In an axial piston pump, nine sliding shoes must be kept on their tilted running plate, also while their pistons suck, by a plate that turns with them and spreads a spring force of 1,800 N. The datum is the tilt centre, which lies in the plane of the shoes' ball joints: a steel ball of 34 mm radius round it brings the spring force, the shoes' 34 mm flanges offer their backs at 11.5 mm, and the running plate lies at 16 mm. The shoes' 25 mm bodies move between 52 and 54.3 mm from the centre and run up to 1.1 mm ahead or behind; the cylinder block's flat end stands 21 mm behind the centre, square to the shaft, while the plate tilts by 16.6 degrees and turns at 1,800 rpm in mineral oil; with two in a pump, 3,000 are made a year.

The plate rubs on the ball and on nine flanges, so it needs a hard skin. It is turned from 31CrMoV9 and nitrided, and its ball seat is honed.

Nine 30 mm holes lie on a radius of 53.1 mm, midway across the shoes' range. A body strays 1.1 mm from a hole's middle and has 2.5 mm of play, so it needn't touch. The flange overlaps the hole by 2 mm all round when centred, and still by 0.9 mm after that stray.

The seat touches the ball only from 9 to 15 mm beyond its centre. Nearer the ball's widest part it would wedge, so it is relieved there. To give the seat its height, a 69 mm collar rises inside the ring of shoes and ends 1 mm short of the running plate.

The plate is 6 mm thick and 144 mm across. At full tilt its edge still clears the cylinder block by almost 6 mm.

The part in CadQuery (millimetres):

```python
"""Set plate."""

from math import sqrt
import cadquery as cq

PISTONS = 9
SOLE = 16
SHOE_FLANGE = 4.5
SET_HOLE_D, SET_HOLE_R, SET_THICK, SPHERE_R = 30, 53.1, 6, 34


def on_ball(r, z):
    """A point of a turned outline, on a ball about the origin."""
    return sqrt(r * r - z * z), z


SET_FACE, SEAT_R = SOLE - SHOE_FLANGE, SPHERE_R + 0.02
PLATE_R, COLLAR_R, EDGE = 144 / 2, 69 / 2, 0.5
BOTTOM, TOP = SET_FACE - SET_THICK, SOLE - 1

plate = (
    cq.Workplane("XZ")
    .moveTo(COLLAR_R, BOTTOM)
    .lineTo(PLATE_R - EDGE, BOTTOM)
    .lineTo(PLATE_R, BOTTOM + EDGE)
    .lineTo(PLATE_R, SET_FACE - EDGE)
    .lineTo(PLATE_R - EDGE, SET_FACE)
    .lineTo(COLLAR_R, SET_FACE)
    .lineTo(COLLAR_R, TOP)
    .lineTo(*on_ball(SEAT_R, TOP))
    .threePointArc(on_ball(SEAT_R, 12), on_ball(SEAT_R, 9))
    .close()  # relieved where the ball would wedge
    .revolve(360, (0, 0), (0, 1))
)

# shoe holes
shoe_holes = (
    cq.Workplane("XY", origin=(0, 0, SET_FACE))
    .polarArray(SET_HOLE_R, 0, 360, PISTONS)
    .circle(SET_HOLE_D / 2)
    .extrude(-7)
)

result = plate.cut(shoe_holes)
```
